- We need 1,200,000 a year of the insulation that separates a motor coil from the earthed steel on one side of its tooth. Each tooth takes two.
- Tooth: its flank is flat and 24.5 mm long. It runs from the back of the tooth's shoe, 14.75 mm from the motor axis, to the yoke, 25.8 mm from the axis. The shoe stands out 0.65 mm from the flank.
- Coil: it also lies against shoe and yoke. Measured from the flank, it reaches out 2.15 mm at the shoe and 4.78 mm at the yoke.
- The next tooth has the same insulation. The middle of the slot is 2.2 mm from the flank at the shoe and 5.16 mm at the yoke. In every second slot a sheet of paper 0.13 mm thick stands in this middle, between coils of different phases. Measured along the middle of the slot, it starts 15.4 mm from the motor axis.
- End caps: a ledge on each cap lies 0.4 mm beyond the steel. No bare gap may remain there.
- The coil runs from a 200 V drive. Insulation class F, 155 °C; hot epoxy is later moulded round everything.
- Space taken here is lost to copper.

The coil touches steel on three sides of its half slot: flank, shoe and yoke. One folded channel covers all three, with no joint in the corners.

I use aramid paper, which stands 155 °C and the hot epoxy. At 0.18 mm it costs the coil little room; a moulded plastic wall would have to be several times thicker. The strip is stamped and folded hot, with an inside radius of one paper thickness.

- The web is 11.05 mm wide and fills the flank from shoe to yoke.
- The short leg reaches 2.15 mm from the flank, as far as the coil does there and 1.5 mm past the shoe's steel. The short legs of two neighbouring liners come within 0.10 mm of each other, but where the sheet between the phases starts they are 0.18 mm apart, so it clears them.
- The long leg reaches 5.01 mm. That is 0.23 mm past the coil, and still short of the slot's middle, so it misses the next tooth's liner. The long legs of the two liners end 0.19 mm apart, which leaves room for the 0.13 mm sheet between the phases.
- The length is 24.5 + 2 × 0.4 = 25.3 mm. Both ends run under the ledges of the caps, so the steel's sharp edges are covered and the paper cannot creep along the slot.

CAD program (OpenSCAD, mm):

```openscad
// Slot liner. A channel of paper along x; z = 0 is the tooth's flank.

$fn = 96;

SLOTS = 12;
SHEET = 0.35;
SHEETS = 70;
STACK_L = SHEET * SHEETS;
HALF_SLOT = 180 / SLOTS;
TOOTH_W = 3.5;
SHOE_Y = 14.75;
YOKE_Y = 25.8;
LINER_T = 0.18;  // aramid paper lines the slots, and stands out at both ends of the stack
LINER_OUT = 0.4;
LINER_L = STACK_L + 2 * LINER_OUT;
COIL_Y = [SHOE_Y + LINER_T, YOKE_Y - LINER_T];
COIL_GAP = 0.2;

// Half of the room that one wound tooth has at a height.
function half_width(y, gap) = y * tan(HALF_SLOT) - gap / 2;

// How far the paper reaches from the tooth's flank, along the shoe and along the yoke.
function liner_legs() = [for (y = COIL_Y) half_width(y, COIL_GAP) - TOOTH_W / 2];

// Points of a quarter turn that starts at angle a; dir = -1 runs clockwise.
function quarter(c, r, a, dir = 1) =
    let (n = $fn / 4)
    [for (i = [0:n]) c + r * [cos(a + dir * 90 * i / n), sin(a + dir * 90 * i / n)]];

half = LINER_T / 2;
legs = liner_legs();
short = legs[0];
long = legs[1];

bend_out = 4 * half;  // radii of the paper's two skins at the bends
bend_in = 2 * half;
shoe_bend = [SHOE_Y + bend_out, bend_out];
yoke_bend = [YOKE_Y - bend_out, bend_out];

module liner_profile() {
    polygon(concat(
        [[SHOE_Y, short]],
        quarter(shoe_bend, bend_out, 180),
        quarter(yoke_bend, bend_out, 270),
        [[YOKE_Y, long], [YOKE_Y - LINER_T, long]],
        quarter(yoke_bend, bend_in, 360, -1),
        quarter(shoe_bend, bend_in, 270, -1),
        [[SHOE_Y + LINER_T, short]]
    ));
}

module liner() {
    rotate([90, 0, 90])
        linear_extrude(height = LINER_L, center = true)
            liner_profile();
}

liner();
```
